This is the beam that joins a buoy's frame to its floats. From its middle, two plastic holders grip it at 227 mm to either side, each with a level 4 mm pin through it; the holders are bored to suit, but the frame's underside is as little as 12 mm above the axis. A welded end piece with an M10 stud closes each end; its collar adds 8 mm, and the two collars' outer faces must be 901 mm apart. A sunk float lifts each stud with 174 N at 470 mm from the middle. The beam hangs just above fresh water, in constant splash, and 120 are needed a year.

Bending rules here: 174 N × (470 − 227) = 42 N m at each holder. A 316 tube of 16 × 2.5 has a section modulus of 309 mm³ across the pin holes and sees about 137 MPa, under a yield of 205. A 12 × 1.5 tube would see 365 MPa. The 8 mm radius leaves 4 mm to the frame for the holder's wall.

Tube also gives the end pieces a bore to centre in before welding. It is sawn to 901 − 2 × 8 = 885 mm.

The 4 mm pin holes are drilled level, at half height, where vertical bending leaves the wall almost unstressed; they cost about 1% of the stiffness at the most loaded section.

A 3 mm hole through the lower wall at mid-length lets out air while the ends are welded, and later any water that gets past the pins. This is the weakest section: with the floats at both ends sunk, up to 42 N m acts here too and stretches the lower wall. The hole leaves a section modulus of about 254 mm³, which gives 166 MPa, still under 205. Its rim is deburred, since the stress peaks there. The rod is passivated after welding.

The model, in build123d:

```python
"""Cross rod."""

from build123d import *

ROD_PIN_D = 4
FLOAT_AT = 470
EAR_T = 34
ROD_D = 16
ROD_WALL = 2.5
COLLAR_L = 8
ROD_VENT = 3
EAR_WASHER_T = 2.5
EAR_AT = COLLAR_L + EAR_WASHER_T
ROD_L = 2 * (FLOAT_AT - EAR_T / 2 - EAR_AT)
CLAMP_AT = 227
DOWN = (Align.CENTER, Align.CENTER, Align.MAX)
CUT = Mode.SUBTRACT


def radial(angle, r, z):
    """A place on a cylinder of radius r, with its z pointing outward."""
    return Rot(0, 0, angle) * Pos(r, 0, z) * Rot(0, 90, 0)


ROD_PIN_HOLES = [Pos(x, 0, 0) * radial(270, ROD_D / 2, 0) for x in (-CLAMP_AT, CLAMP_AT)]

with BuildPart() as part:
    with BuildSketch(Plane.YZ):
        Circle(ROD_D / 2)
        Circle(ROD_D / 2 - ROD_WALL, mode=CUT)
    extrude(amount=ROD_L / 2, both=True)
    Cylinder(ROD_VENT / 2, ROD_D, align=DOWN, mode=CUT)  # lets out the air when the ends are welded
    with Locations(*ROD_PIN_HOLES):
        Hole(ROD_PIN_D / 2)  # level, where bending does not stress the wall

result = part.part
```
